Two pivots of our robot have a fixed pin of 40 that goes through a fork. At the pin's far end something must fill the space between the last bearing and the nut, and carry the pin in the cheek's larger bore.

Count from the back of the bearing's cone, outward; both pivots are the same here. The lip of a seal for a 50 shaft runs at 8. The aluminium cheek lies from 13 to 33, with a bore of 50. The pin's thread starts at 34, and a nut M40 x 1.5 comes next. A cap leaves room up to 48 for the nut, which is 11 thick, and the pin's end.

The part goes on last, over the thread and through the seal. It passes up to 23.5 kN from pin to cheek, and the nut's whole clamping force. With two in each robot, 300 a year.

One plain sleeve does three jobs: seal surface, bearing seat and distance piece.

Its length of 35 is the important choice. The cheek ends at 33, so the sleeve stands 2 proud and the nut presses on it, never on the aluminium. It also covers the start of the thread at 34, so the nut can clamp.

Outside it is 49.97, a slip fit in the cheek's bore; the bore is 40.02, to pass the thread. Both ends have a 20° cone that takes 3.6 off the diameter, so it enters the seal either way round. The cone is 5 long and ends before the lip at 8. About 17 mm of full diameter remain in the cheek: 23,500 / (17 x 50) = 28 MPa on the aluminium.

I turn it from 42CrMo4 bar, harden it to 50 HRC, and then grind the bore and the outside, where the lip runs. The lip needs at least 45 HRC, and quenched and tempered bar has only about 30.

The model, in CadQuery:

```python
"""Pin sleeve."""

import math
import cadquery as cq

FIT = 0.03
SEAT_FIT = 0.02
SEAL_LEAD_ANGLE, SEAL_LEADS = 20, {50: 3.6, 75: 4.3, 90: 4.7}  # DIN 3760: the cone on a seal's land, and what it takes off the diameter
BORE, LAND = 40, 50  # 32008
SLEEVE_L = 35
EDGE = 0.5


def seal_lead(d):
    """How far the cone on a seal's land goes in, and along."""
    inward = SEAL_LEADS[round(d)] / 2
    return inward, inward / math.tan(math.radians(SEAL_LEAD_ANGLE))


outside = (LAND - FIT) / 2
inside = (BORE + SEAT_FIT) / 2
inward, along = seal_lead(LAND)

result = (
    cq.Workplane("XZ")
    .polyline([
        (outside - inward, 0),
        (outside, along),
        (outside, SLEEVE_L - along),
        (outside - inward, SLEEVE_L),
        (inside + EDGE, SLEEVE_L),
        (inside, SLEEVE_L - EDGE),
        (inside, EDGE),
        (inside + EDGE, 0),
    ])
    .close()
    .revolve(360, (0, 0, 0), (0, 1, 0))
)
```
